Between a cart's main frame and the raised box over its front wheel runs a sloping neck, and this part is the upper member on each side. Take the frame's top front edge as datum. The member starts on the frame's upright front face, flush with that edge, and ends on the upright rear face of a 25 mm square post 185 mm further forward, where its top must be 88 mm higher. A sheet strip lies on top, with 4.2 mm tapping screws 15 and 45 mm up the slope. A side panel takes one more such screw, 50 mm along the member's centreline. Up to 700 N acts along it. It is welded in and coated, indoors, two a year.

A rise of 88 mm over 185 mm is a slope of 25.4°, so the centreline is 185 / cos 25.4° = 205 mm long. Both ends are mitred at that angle to lie flat on upright faces, and the welder has no gap to fill.

I use 25 × 1.5 mm square tube in S235, the width of the post it meets. At 700 N over 123 mm², where three screw holes fall together, it carries 6 MPa, so the load doesn't decide the section. The 1.5 mm wall takes the tapping screws directly, in 3.3 mm pilot holes. The two for the strip go through the top wall only. The one for the side panel goes through both side walls, so the same piece fits the left and the right of the cart. These holes also let air out during welding, and no separate vent is needed.

The model, in CadQuery:

```python
"""Upper brace, drawn along x with its top face toward +y and its sides toward z; the origin is where its centreline meets the frame's front face, 13.8 mm below the frame's top front edge."""

from math import atan, cos, degrees, radians, tan
import cadquery as cq

TUBE, TUBE_WALL, TUBE_CORNER = 25, 1.5, 2
NECK_X = 420
HEAD_X = 605
FRAME_TOP = 389
NECK_TOP_Z, NECK_RUN = 477, HEAD_X - NECK_X
NECK_SLOPE = degrees(atan((NECK_TOP_Z - FRAME_TOP) / NECK_RUN))
BRACE_SCREW = 50
PILOT = 3.3
STRIP_SCREWS = (15, 45)

long = NECK_RUN / cos(radians(NECK_SLOPE))
skew = TUBE / 2 * tan(radians(NECK_SLOPE))

bore = (
    cq.Workplane("XY")
    .box(2 * long, TUBE - 2 * TUBE_WALL, TUBE - 2 * TUBE_WALL)
    .edges("|X")
    .fillet(TUBE_CORNER - TUBE_WALL)
    .translate((long / 2, 0, 0))
)

brace = (
    cq.Workplane("XY")
    .polyline([
        (-skew, -TUBE / 2),
        (long - skew, -TUBE / 2),
        (long + skew, TUBE / 2),
        (skew, TUBE / 2),
    ])
    .close()
    .extrude(TUBE / 2, both=True)
    .edges("|X")
    .fillet(TUBE_CORNER)
    .cut(bore)
)

# Screw holes: one through both sides, the strip's through the top wall
brace = (
    brace.copyWorkplane(cq.Workplane("XY", origin=(0, 0, TUBE / 2)))
    .center(BRACE_SCREW, 0)
    .circle(PILOT / 2)
    .cutBlind(-TUBE)
    .copyWorkplane(cq.Workplane("XZ", origin=(0, TUBE / 2, 0)))
    .pushPoints([(s + skew, 0) for s in STRIP_SCREWS])
    .circle(PILOT / 2)
    .cutBlind(TUBE_WALL)
)

result = brace
```
